Chips and fingers must be kept out of the middle of a three-jaw gripper's top face (IP40, dry cells). Taking that face and the axis as datum, three jaws 120° apart have pads 10.5 mm wide that start 11 mm out when closed, stand 1.53 mm high and move 6 mm outward; their noses run 0.27 mm below the face and end 9.8 mm from the axis when open. Customers' fingers sweep across at pad height, M3 countersunk screws with heads up to 6 mm across stand midway between the jaws at radius 10.5, in threads whose mouths are countersunk to 4.4 mm, and open bores begin at radius 14.9; 1,000 a year.

Fingers pass 1.53 mm above the face, so the plate and its screw heads must stay below that. Steel sheet of 1.2 mm leaves 0.33 mm before coating; 1.5 mm sheet would leave almost nothing. DC01 is cut by laser, countersunk in a jig and powder coated, with no press tool to pay for.

The disc is 29.5 mm across and just clears the open bores. Three notches let the pads through, with 0.4 mm at each side and 0.7 mm behind the closed pad. Their inner edges lie 10.3 mm from the axis, so the noses are still covered by about 0.5 mm when the jaws are open.

Countersinks of 6.4 mm let the heads lie flush. The heads reach through the sheet, still 4 mm across at its underside, and the 4.4 mm mouths of the threads take them. The holes are 4.8 mm, which leaves a straight edge 0.4 mm high under each countersink instead of a knife edge. The tight spot is between countersink and rim, where 1.05 mm of the top surface remains.

CAD program (CadQuery, mm):

```python
"""Cover."""

import cadquery as cq

JAW_ANGLES = (0, 120, 240)
BETWEEN = 60
NECK_W = 10.5
PAD_X = 11
COVER_D, COVER_T, NOTCH_FILLET = 29.5, 1.2, 0.3
NOTCH_GAP, NOTCH_SIDE = 0.7, 0.4  # behind and beside the closed jaw's pad
COVER_SCREW_R = 10.5
COVER_SINK = 6.4
COVER_HOLE = 4.8

notches = (
    cq.Workplane("XY")
    .polarArray(PAD_X - NOTCH_GAP + COVER_D / 2, 0, 360, len(JAW_ANGLES))
    .rect(COVER_D, NECK_W + 2 * NOTCH_SIDE)
    .extrude(COVER_T)
    .edges("|Z")
    .fillet(NOTCH_FILLET)
)

cover = (
    cq.Workplane("XY")
    .circle(COVER_D / 2)
    .extrude(COVER_T)
    .cut(notches)
    .faces(">Z")
    .workplane(origin=(0, 0, COVER_T))
    .polarArray(COVER_SCREW_R, BETWEEN, 360, len(JAW_ANGLES))
    .cskHole(COVER_HOLE, COVER_SINK, 90)
)

result = cover
```
